Bevel gear that passes a hand crank's torque to the upright drive of a yarn winder. Distances run along the crank from the point where the two axes cross.

- Mate: PA6 pinion, 12 teeth, module 1.25 at the large end, 20°, profile shift +0.35. The axes meet at 82°, and its teeth lie 18 to 23 mm down its own axis.
- Wanted: a little under 3 pinion turns for each crank turn.
- Crank: 6 mm steel rod ending at 8.2 mm, with a 2 × 12 mm spring pin across it at 19.5 mm.
- Thrust faces of the housing: a bearing's face at about 25.9 mm, and two ribs at about 8 mm, standing 10 to 12.5 mm to either side of the axis.
- Housing floor 28.5 mm below the axis.
- Torque: up to 1.5 N m, either way.
- Greased, some lint; 100,000 a year.

With 35 teeth, the pinion turns 2.92 times for each turn of the crank. Acetal is chosen to run against the PA6 pinion. The teeth end at a radius of 23 mm, clear of the floor.

The gear also locates the crank endways. A flat face 26 mm across, at 8.2 mm, meets the two ribs. The far end of the 12 mm hub, at 25.85 mm, meets the bearing.

The pin passes through hub and crank. At 1.5 N m each side of the hub takes 1470 / 9 = 163 N on about 2 × 3 mm, or 27 MPa, well within acetal's strength.

All the teeth sit in one mould half, and the back is hollowed to a thin web so that the rim cools evenly. The 6.1 mm bore is straight for only 5 mm and opens slightly toward both ends, for easy release. One side core forms the pin's hole.

CAD program (FreeCAD, mm):

```python
"""Crank gear."""

import FreeCAD as App
import Part
from FreeCAD import Vector
from math import acos, atan, atan2, cos, pi, radians, sin, tan

DRAFT = 0.6
SLIP = 0.1
LAND = 5  # the straight part of a moulded bore
LEAN = 8
WEB_X = 26
PRESSURE_ANGLE, BACKLASH = 20, 0.25
DRIVE_MODULE, PINION_TEETH, CRANK_TEETH, DRIVE_SHIFT = 1.25, 12, 35, 0.35
GEAR_FRONT, GEAR_TOE, GEAR_BACK, GEAR_R, FACE_R, HUB_D, HUB_END = 8.2, 8.7, 15.3, 23, 13, 12, WEB_X - 0.15  # crank gear, from the apex
CRANK_D = 6
PIN_D = 2
PIN_X = 19.5


def post(d, z0, z1, taper=0):
    """A round post from z0 to z1, d across at z0; it narrows by taper degrees."""
    height = abs(z1 - z0)
    base, axis = Vector(0, 0, z0), Vector(0, 0, 1 if z1 > z0 else -1)
    if taper == 0:
        return Part.makeCylinder(d / 2, height, base, axis)
    return Part.makeCone(d / 2, d / 2 - height * tan(radians(taper)), height, base, axis)


def bevel_teeth(teeth, mate, module, shaft_angle, shift, toe, heel):
    """Straight bevel teeth with their apex at the origin, from z = toe to heel; one tooth lies on +x."""
    alpha, sigma = radians(PRESSURE_ANGLE), radians(shaft_angle)
    cone = atan2(sin(sigma), mate / teeth + cos(sigma))
    length, pitch_r = module * teeth / 2 / sin(cone), module * teeth / 2 / cos(cone)
    thickness = module * (pi / 2 + 2 * shift * tan(alpha)) - (BACKLASH if teeth > mate else 0)
    root, tip = module * (shift - 1.3), module * (shift + 1)
    middle = (root + 2 * tip) / 3

    def flank(height, side, tooth, z):
        roll = acos(min(1, pitch_r * cos(alpha) / (pitch_r + height)))
        half = (thickness / 2 / pitch_r + tan(alpha) - alpha - tan(roll) + roll) / cos(cone)
        r, a = abs(z) * tan(cone + atan(height / length)), 2 * pi * tooth / teeth + side * half
        return Vector(r * cos(a), r * sin(a), z)

    outlines = []
    for z in (toe, heel):
        edges = []
        for k in range(teeth):
            rise = [flank(h, -1, k, z) for h in (root, middle, tip)]
            fall = [flank(h, 1, k, z) for h in (tip, middle, root)]
            following = flank(root, -1, (k + 1) % teeth, z)
            edges += [
                Part.Arc(*rise).toShape(),
                Part.LineSegment(rise[-1], fall[0]).toShape(),
                Part.Arc(*fall).toShape(),
                Part.LineSegment(fall[-1], following).toShape(),
            ]
        outlines.append(Part.Wire(edges))
    return Part.makeLoft(outlines, True, True)


web = GEAR_FRONT + 2.5
blank = Part.makeCone(GEAR_R - 0.2, GEAR_R, GEAR_BACK - GEAR_FRONT + 1, Vector(0, 0, GEAR_FRONT - 1))
recess = Part.makeCone(GEAR_R - 9.5, GEAR_R - 1.5, GEAR_BACK - web, Vector(0, 0, web))
gear = (
    bevel_teeth(CRANK_TEETH, PINION_TEETH, DRIVE_MODULE, 90 - LEAN, -DRIVE_SHIFT, GEAR_TOE, GEAR_BACK)
    .common(blank.cut(recess))
    .fuse(post(2 * FACE_R, GEAR_FRONT, GEAR_TOE))  # this face and the hub's end take the crank's thrust
    .fuse(post(HUB_D, web, HUB_END, DRAFT))
    .cut(post(CRANK_D + SLIP, 0, HUB_END))
)
for side, end in ((-1, 0), (1, HUB_END)):  # the bore opens from its land toward both ends
    gear = gear.cut(post(CRANK_D + SLIP, (GEAR_FRONT + HUB_END + side * LAND) / 2, end, -DRAFT))
gear = gear.cut(Part.makeCylinder(PIN_D / 2, HUB_D, Vector(-HUB_D / 2, 0, PIN_X), Vector(1, 0, 0)))

result = gear
Part.show(result)
```
